Two parallel beams carry a pallet fork and project freely from a crane's carriage. This member joins their free ends and carries the end guard. Forty are made a year.

Datum: midway between the beams, level with their tops, at their free ends.

- The beams lie from 405 to 525 mm either side.
- With the fork out to one side, the beam ends would move 0.7 mm up and down against each other.
- The guard's two stays stand on top, 300 mm either side. A push of 1 kN may act on the guard 1,065 mm above this member's axis, along the beams.
- Two lashing eyes hang from its underside, 240 mm either side.
- Room: 200 mm back from the beam ends, where the pallet's space begins.
- A 4 mm plate with an 8 mm hole near its lower edge will be welded on each end, flush with the beams' outer sides.
- Indoors, painted surroundings.

The push on the guard twists this member by 1 kN × 1.065 m = 1.07 kNm, so it has to be a closed section. In S355 tube of 100 × 80 × 4 mm the shear is at most 1.07 kNm / (2 × 96 × 76 × 4) = 18 MPa. An open channel of the same sheet would reach several hundred.

The tube lies flat on the beams, with its 100 mm side down for a broad weld. At 100 mm deep it stays clear of the pallet's space. If it held both beam ends fully level, the 0.7 mm would bend it by about 54 MPa.

It is sawn to 1,042 mm, which leaves 4 mm for a cap at each end. A 6.5 mm hole in the middle of the side toward the carriage lets hot air out while the caps are welded on, besides the hole in each cap. Stays and eyes are welded on, so the tube needs no other holes.

CAD program (FreeCAD, mm):

```python
"""End tie.

The origin is the middle of the tube, 50 mm back from the beam ends and 40 mm above the beams' tops.
X points away from the carriage, Y up, and Z along the tube.
"""

import FreeCAD as App
import Part
from FreeCAD import Vector

FRAME_Y = 525
PLUG_T = 4
X = Vector(1, 0, 0)


def rounded_bar(w, h, r, length):
    bar = Part.makeBox(w, h, length, Vector(-w / 2, -h / 2, -length / 2))
    corners = [e for e in bar.Edges if abs(e.CenterOfMass.z) < 0.001]
    return bar.makeFillet(r, corners)


def hollow_section(w, h, wall, length):
    """EN 10219 rectangular tube."""
    outside = rounded_bar(w, h, 2 * wall, length)
    inside = rounded_bar(w - 2 * wall, h - 2 * wall, wall, length)
    return outside.cut(inside)


def cross_tube(w, h, wall, length, hole=6.5):
    """With a vent or a cable way in its back."""
    tube = hollow_section(w, h, wall, length)
    return tube.cut(Part.makeCylinder(hole / 2, wall, Vector(-w / 2, 0, 0), X))


def make_end_tie():
    return cross_tube(100, 80, 4, 2 * (FRAME_Y - PLUG_T))


result = make_end_tie()
Part.show(result)
```
